A sail winch servo hangs in its tray by this part, which also closes the gearbox and carries the upper output bearing. Heights count from the underside of this part's mounting ears, and lengths from the output axis, 10.15 mm off the case's centre. The bearing is sealed, 6 x 12 x 4, its foot at 7.5, and takes 254 N sideways when the line stalls. Two 2 mm gear pins end at height 9.1 (10.9 along) and 8.8 (20.54 along); their gears reach 7.15, the output's is 17 mm across. Four screws on 50.2 x 9.2 mm hold it to the tray, each through a rubber grommet that sits in a 4.5 mm hole in the ears. Below lies a case of 40.5 x 20.2 mm, whose four 2 mm screws, on 35.2 x 15 mm, reach up to 6.2. Its lip, 0.82 mm thick and 0.9 high, stands 0.87 mm in from its outline and breaks off round the screws. A label of 11.6 x 15.6 x 0.15 mm is glued on top, its middle 17.85 along. A drum cover rests at height 14, held by four 2 mm screws on a 16.2 mm circle that go 4 mm deep. Spray falls on it; 10,000 a year.

The stalled line loads the bearing seat most: 254 N over 12 x 4 mm is 5.3 MPa, which moulded PA6-GF30 carries without a metal insert. The bearing goes in from below, against a floor that touches only its outer ring. Above it the shaft hole is 6.2 mm.

Walls are about 1.1 mm, because the gears nearly fill the width. The roof steps up into a pad and a round turret only where gears and bearing need the height. The ears are 2.5 mm thick with their underside on the parting plane, so a plain two-plate mould does.

Both pin sockets leave 0.4 mm over the pin, so a long pin cannot hold the case open. The far socket is a slot 0.15 mm longer than wide, so closing the case tilts neither pin. Four bosses, tied by webs to a ring round the shaft, take the cover's screws in blind bores 4.5 mm deep, which keep water out.

The model, in CadQuery:

```python
"""Top case. Heights count from the servo's underside, 27.5 below the underside of the ears (SEAM_Z),
and lengths from the case's centre; the output axis lies at x = -10.15."""

import math
import cadquery as cq

CASE_L, CASE_W, CORNER_R = 40.5, 20.2, 0.7
SEAM_Z = 27.5
SHOULDER_Z = 35.9
PAD_Z = 38
TOP_DRAFT, DRAFT, EDGE_R = 2, 0.5, 0.3
OUTPUT_X = -10.15
EAR_SPAN, EAR_TIP_W, EAR_T, EAR_R = 58.5, 19, 2.5, 1.7
EAR_HOLE_D, EAR_HOLE_PITCH = 4.5, (50.2, 9.2)  # standard servo mounting, for rubber grommets
NOTCH_R, NOTCH_DEPTH, NOTCH_CORNER_R = 4.6, 1.6, 1
PAD_FOOT_X, PAD_FOOT_W, PAD_TOP_X, PAD_TOP_W = 16.6, 18.2, 14.6, 17
TURRET_D, TURRET_DRAFT, TURRET_BLEND_R, FOOT_R = 19.4, 2, 2, 0.4
RING_D, RING_Z, WEB_W, WEB_BLEND_R, DISC_D, DISC_Z = 13.8, 39.7, 3.7, 0.9, 11.4, 40
BOSS_CIRCLE, BOSS_D, BOSS_BORE, BOSS_Z = 16.2, 3.3, 1.6, 41.5
BOSS_BORE_DEPTH, BOSS_FLOOR = 4.5, 0.9
SHAFT_HOLE_D = 6.2
LABEL_X, LABEL_L, LABEL_W, LABEL_R, LABEL_T = 7.7, 11.6, 15.6, 1.2, 0.15
SCREW_PITCH = (35.2, 15)
SCREW_PILOT = 1.6
SCREW_POST_D = 3.6
TOP_WALL = 1.15
ROOF = 1.3
GEAR_ROOM_X, GEAR_ROOM_W, GEAR_ROOM_D = 14, 15.5, 16.8  # the room under pad and turret
LIP_H = 0.9
LIP_T = 0.82
MODULE, PINION_1_TEETH, WHEEL_2_TEETH = 0.3, 12, 52
LAST_CENTRES = 10.9  # from the output axis to the middle gear pin
CENTRES_OPEN = 0.04


def centres(teeth_a, teeth_b):
    return MODULE * (teeth_a + teeth_b) / 2


MIDDLE_X = OUTPUT_X + LAST_CENTRES
FAR_X = MIDDLE_X + centres(PINION_1_TEETH, WHEEL_2_TEETH) + CENTRES_OPEN
PIN_D, MIDDLE_PIN_L, MIDDLE_PIN_Z, FAR_PIN_L, FAR_PIN_Z = 2, 13.8, 22.8, 8, 28.3  # the middle pin is a needle roller (length h13), the far one a dowel
PIN_ROOM = 0.4  # over each gear pin, so that the longest of its standard lets the case close
PIN_BOSS_D, WHEEL_3_BOSS_D = 4.2, 6.2
GEAR_BORE, LEAD_IN, MOUTH = 2.03, 0.3, 0.15
FAR_SLOT = 0.15  # the far pin's upper socket is this much longer than wide, so that closing the case tilts neither pin
PRESS = 0.02
STACK_TOP_Z = 34.8
UPPER_BEARING_D, UPPER_BEARING_WIDTH, UPPER_BEARING_OUTER_BORE = 12, 4, 10.6
UPPER_BEARING_Z = 35
RING_RELIEF = 0.15
SEAT_WALL = 1.2
CEILING_Z = PAD_Z - ROOF


def lean(height, degrees):
    return height * math.tan(math.radians(degrees))


def at_height(z, x=0):
    return cq.Workplane("XY", origin=(x, 0, z))


def cones(places, bottom_r, top_r, height):
    """A cone that stands on each of the places."""
    return places.eachpoint(lambda loc: cq.Solid.makeCone(bottom_r, top_r, height).moved(loc), True)


def rounded_rect(length, width, radius):
    return cq.Sketch().rect(length, width).vertices().fillet(radius)


def half_section(x, *points):
    """The section of a round piece with its axis at x, from (diameter, height) points."""
    return cq.Workplane("XZ", origin=(x, 0, 0)).polyline([(d / 2, z) for d, z in points]).close()


def blended(step, z, radius):
    """A step that stands on the level z, with a blend round its foot and a skirt that reaches into what it stands on."""
    base = at_height(z - 2).box(2 * CASE_L, 2 * CASE_W, 2, centered=(True, True, False))
    footed = step.union(base)
    ground = footed.faces("|Z").filter(lambda f: abs(f.Center().z - z) < 0.01).val()
    footed = footed.newObject(ground.innerWires()[0].Edges()).fillet(radius).cut(base)
    skirt = cq.Solid.extrudeLinear(footed.faces("<Z").val(), cq.Vector(0, 0, -2 * EDGE_R))
    return footed.union(cq.Workplane(obj=skirt))


def top_case_block(top_z):
    return at_height(SEAM_Z).placeSketch(rounded_rect(CASE_L, CASE_W, CORNER_R)).extrude(top_z - SEAM_Z, taper=TOP_DRAFT)


def crown():
    """Label pad and turret; the turret's foot runs out into the side walls."""
    height = PAD_Z - SHOULDER_Z
    pad = (
        at_height(SHOULDER_Z, OUTPUT_X)
        .rect(PAD_FOOT_X - OUTPUT_X, PAD_FOOT_W, centered=(False, True))
        .workplane(offset=height)
        .rect(PAD_TOP_X - OUTPUT_X, PAD_TOP_W, centered=(False, True))
        .loft(ruled=True)
    )
    turret = cones(at_height(SHOULDER_Z, OUTPUT_X), TURRET_D / 2 + lean(height, TURRET_DRAFT), TURRET_D / 2, height)
    rising = cq.selectors.BoxSelector((OUTPUT_X + 1, -CASE_W, SHOULDER_Z + 0.1), (0, CASE_W, PAD_Z - 0.1))
    pad = pad.union(turret).edges(rising).fillet(TURRET_BLEND_R)
    pad = pad.faces(">Z").edges().fillet(EDGE_R)
    return blended(pad, SHOULDER_Z, FOOT_R).intersect(top_case_block(PAD_Z + 1))


def bearing_ring():
    """The ring on the turret, with a web that runs round each boss for the drum cover."""
    height = RING_Z - PAD_Z
    plan = (
        at_height(PAD_Z, OUTPUT_X).circle(RING_D / 2).extrude(height)
        .union(at_height(PAD_Z, OUTPUT_X).slot2D(BOSS_CIRCLE + WEB_W, WEB_W).extrude(height))
        .union(at_height(PAD_Z, OUTPUT_X).slot2D(BOSS_CIRCLE + WEB_W, WEB_W, 90).extrude(height))
        .edges("|Z")
        .filter(lambda e: abs(math.hypot(e.Center().x - OUTPUT_X, e.Center().y) - RING_D / 2) < 0.01)
        .fillet(WEB_BLEND_R)
    )
    ring = plan.faces("<Z").wires().toPending().extrude(height, combine=False, taper=1)
    ring = ring.faces(">Z").edges().fillet(EDGE_R)
    limit_h = DISC_Z - SHOULDER_Z
    limit = (
        at_height(SHOULDER_Z, OUTPUT_X).circle(TURRET_D / 2 - EDGE_R).extrude(limit_h)
        .union(at_height(SHOULDER_Z, OUTPUT_X).box(TURRET_D, 2 * WEB_W, limit_h, centered=(False, True, False)))
    )
    return blended(ring, PAD_Z, EDGE_R).intersect(limit)


case = top_case_block(SHOULDER_Z).faces(">Z").edges().fillet(EDGE_R)

# Mounting ears, each with two holes and a notch
root_x, root_y = CASE_L / 2 - 1, CASE_W / 2 - 0.05
plan = (
    cq.Sketch()
    .polygon([(root_x, -root_y), (EAR_SPAN / 2, -EAR_TIP_W / 2), (EAR_SPAN / 2, EAR_TIP_W / 2), (root_x, root_y), (root_x, -root_y)])
    .vertices(">X")
    .fillet(EAR_R)
)
notch = cones(at_height(SEAM_Z, EAR_SPAN / 2 - NOTCH_DEPTH + NOTCH_R), NOTCH_R, NOTCH_R + lean(EAR_T, TOP_DRAFT), EAR_T)
rising = cq.selectors.BoxSelector((root_x + 1, -NOTCH_R, SEAM_Z + 0.1), (EAR_SPAN, NOTCH_R, SEAM_Z + EAR_T - 0.1))
ear = at_height(SEAM_Z).placeSketch(plan).extrude(EAR_T, taper=TOP_DRAFT).cut(notch)
ear = ear.edges(rising).fillet(NOTCH_CORNER_R)
ear = ear.faces(">Z").edges("not <X").fillet(EDGE_R)
case = case.union(ear).union(ear.mirror("YZ"))
case = case.cut(cones(at_height(SEAM_Z).rarray(*EAR_HOLE_PITCH, 2, 2), EAR_HOLE_D / 2, EAR_HOLE_D / 2 + lean(EAR_T, 1), EAR_T))

# Label pad and turret
case = case.union(crown())
label = rounded_rect(LABEL_L + 0.3, LABEL_W + 0.3, LABEL_R + 0.15)
case = case.cut(at_height(PAD_Z, LABEL_X).placeSketch(label).extrude(-LABEL_T))

# Bearing ring, the disc round the shaft and four bosses
case = case.union(bearing_ring())
case = case.union(cones(at_height(RING_Z, OUTPUT_X), DISC_D / 2, DISC_D / 2 - 0.2, DISC_Z - RING_Z))
case = case.edges(">Z").fillet(EDGE_R)
boss_h = BOSS_Z - SHOULDER_Z + 2 * EDGE_R
bosses = at_height(BOSS_Z - boss_h, OUTPUT_X).polarArray(BOSS_CIRCLE / 2, 0, 360, 4)
bores = at_height(BOSS_Z - BOSS_BORE_DEPTH, OUTPUT_X).polarArray(BOSS_CIRCLE / 2, 0, 360, 4)
case = case.union(cones(bosses, BOSS_D / 2 + lean(boss_h, DRAFT), BOSS_D / 2, boss_h))
case = case.cut(cones(bores, BOSS_BORE / 2 - lean(BOSS_BORE_DEPTH, DRAFT), BOSS_BORE / 2, BOSS_BORE_DEPTH))
case = case.edges(">Z").fillet(0.15)

# Gear room, with posts for the case screws and rebates for the lips
room_z = SHOULDER_Z - ROOF
room = rounded_rect(CASE_L - 2 * TOP_WALL, CASE_W - 2 * TOP_WALL, 1.2)
case = case.cut(at_height(SEAM_Z).placeSketch(room).extrude(room_z - SEAM_Z, taper=1))
case = case.cut(
    at_height(room_z, OUTPUT_X)
    .rect(GEAR_ROOM_X - OUTPUT_X, GEAR_ROOM_W, centered=(False, True))
    .extrude(CEILING_Z - room_z, taper=2)
)
case = case.cut(cones(at_height(room_z, OUTPUT_X), GEAR_ROOM_D / 2, GEAR_ROOM_D / 2 - 0.1, CEILING_Z - room_z))
post_h = room_z - SEAM_Z
posts = at_height(SEAM_Z).rarray(*SCREW_PITCH, 2, 2)
case = case.union(cones(posts, SCREW_POST_D / 2, SCREW_POST_D / 2 + lean(post_h, DRAFT), post_h))
case = case.cut(at_height(SEAM_Z).rarray(*SCREW_PITCH, 2, 2).circle(SCREW_PILOT / 2).extrude(post_h))
case = case.cut(cones(posts, SCREW_PILOT / 2 + LEAD_IN, SCREW_PILOT / 2, LEAD_IN))
for length, width in (
    (CASE_L - 2 * LIP_T, SCREW_PITCH[1] - SCREW_POST_D - 0.4),
    (SCREW_PITCH[0] - SCREW_POST_D - 0.4, CASE_W - 2 * LIP_T),
):
    case = case.cut(at_height(SEAM_Z).rect(length, width).extrude(LIP_H + 0.1))

# Floors under the bosses' bores, and sockets for the gear pins
boss_floor_z = BOSS_Z - BOSS_BORE_DEPTH - BOSS_FLOOR
floors = at_height(boss_floor_z, OUTPUT_X).polarArray(BOSS_CIRCLE / 2, 0, 360, 4)
case = case.union(cones(floors, BOSS_BORE / 2 + 0.3, BOSS_BORE / 2 + 0.6, CEILING_Z - boss_floor_z))
for x, boss_d, pin_top_z in ((MIDDLE_X, WHEEL_3_BOSS_D, MIDDLE_PIN_Z + MIDDLE_PIN_L), (FAR_X, PIN_BOSS_D, FAR_PIN_Z + FAR_PIN_L)):
    case = case.union(cones(at_height(STACK_TOP_Z, x), boss_d / 2, boss_d / 2 + 0.3, CEILING_Z - STACK_TOP_Z))
    case = case.cut(at_height(STACK_TOP_Z, x).circle(GEAR_BORE / 2).extrude(pin_top_z + PIN_ROOM - STACK_TOP_Z))
    case = case.cut(cones(at_height(STACK_TOP_Z, x), GEAR_BORE / 2 + MOUTH, GEAR_BORE / 2, MOUTH))
case = case.cut(
    at_height(STACK_TOP_Z, FAR_X)
    .slot2D(FAR_SLOT + GEAR_BORE, GEAR_BORE)
    .extrude(FAR_PIN_Z + FAR_PIN_L + PIN_ROOM - STACK_TOP_Z)
)

# Seat for the upper bearing, tied to the middle pin's socket; its floor bears on the outer ring only
floor_z, seat_d, boss_h = UPPER_BEARING_Z + UPPER_BEARING_WIDTH, UPPER_BEARING_D - PRESS, CEILING_Z - UPPER_BEARING_Z
seat_r = UPPER_BEARING_D / 2 + SEAT_WALL
seat = cones(at_height(UPPER_BEARING_Z, OUTPUT_X), seat_r - lean(boss_h, 1), seat_r, boss_h)
tie = at_height(CEILING_Z, OUTPUT_X).rect(LAST_CENTRES - PIN_D, PIN_BOSS_D, centered=(False, True)).extrude(-boss_h, taper=1)
case = case.union(seat.union(tie))
pocket = half_section(OUTPUT_X, (0, UPPER_BEARING_Z), (seat_d + 2 * LEAD_IN, UPPER_BEARING_Z), (seat_d, UPPER_BEARING_Z + LEAD_IN), (seat_d, floor_z), (UPPER_BEARING_OUTER_BORE, floor_z),
                      (UPPER_BEARING_OUTER_BORE, floor_z + RING_RELIEF), (SHAFT_HOLE_D, floor_z + RING_RELIEF), (SHAFT_HOLE_D, DISC_Z), (0, DISC_Z))
case = case.cut(pocket.revolve(360, (0, 0), (0, 1)))

result = case
```
